- A robot's tote is held at the front by a plastic guide. This part carries the guide forward from a short fixed mast.
- Datum: centre of the mast's top face; y forward.
- Mast top: 34 mm wide, 24 mm deep, with M5 threads on the centre line at y = ±6.
- Guide: 16 mm thick, 44 mm long, standing upright from y = 45 to 89 and 56 mm tall. M5 threads in its foot at y = 54 and 76.
- The guide's foot sits 20 mm above the datum. The tote's underside passes 2 mm above that level.
- Behind the mast, a moving tray begins at y = -21.
- Load: 65 N forward from the tote in a 2 m/s² stop, up to 19 mm above the guide's foot.
- One per robot, 1,000 robots a year.

A straight bar does this job. I saw it from 18 x 20 mm aluminium flat bar and drill it in a jig, with no milling.

The 20 mm height puts the guide's foot at its level. The 18 mm width backs the whole 16 mm guide. The bar is 104 mm long: it ends flush with the guide's tip in front, and 3 mm past the mast behind, 6 mm short of the tray.

The tote passes 2 mm above, so no screw head may stand up. The two mast screws are countersunk from the top, and the two guide screws from below. The mast's holes are 12 mm apart and the countersinks 11.2 mm across, so they just stay separate.

A braking tote pushes 65 N at up to 39 mm above the mast, about 2.5 N m. Tipping about the mast's front edge, this puts roughly 130 N in the rear M5 screw, a small load for it.

The part in OpenSCAD (millimetres):

```openscad
// Stop arm. The origin is the centre of the mast's top face, but y points backward here: the guide's end is at negative y.

$fn = 96;
eps = 0.01;

TOTE = [400, 600, 280];  // Euro tote
TOTE_Y = 4;
TOTE_PLAY = 3;
GUIDE = [44, 56, 16];
GUIDE_HOLES = [9, 31];
HOOD_Y = -266;
MAST = [34, 24];
STOP_ARM = [18, 20];
STOP_ARM_HOLES = [-6, 6];
CLEAR_M5 = 5.5;
HEAD_M5 = 2 * 1.12 * 5;

FRONT_GUIDE_Y = TOTE_Y - (TOTE[1] / 2 + TOTE_PLAY);
MAST_Y = HOOD_Y + MAST[1] / 2;

w = STOP_ARM[0];
h = STOP_ARM[1];

// An M5 hole down from z = 0, with a 90 degree countersink at its top.
module countersunk(depth) {
    r = CLEAR_M5 / 2;
    head = HEAD_M5 / 2;
    translate([0, 0, -depth - eps])
        cylinder(r = r, h = depth + 2 * eps);
    translate([0, 0, r - head])
        cylinder(r1 = r, r2 = head + eps, h = head - r + eps);
}

difference() {
    front = FRONT_GUIDE_Y - GUIDE[0] - MAST_Y;
    back = MAST[1] / 2 + 3;
    translate([-w / 2, front, 0])
        cube([w, back - front, h]);

    for (y = STOP_ARM_HOLES)
        translate([0, y, h])
            countersunk(h);

    for (x = GUIDE_HOLES)
        translate([0, FRONT_GUIDE_Y - x - MAST_Y, 0])
            rotate([180, 0, 0])
                countersunk(h);
}
```
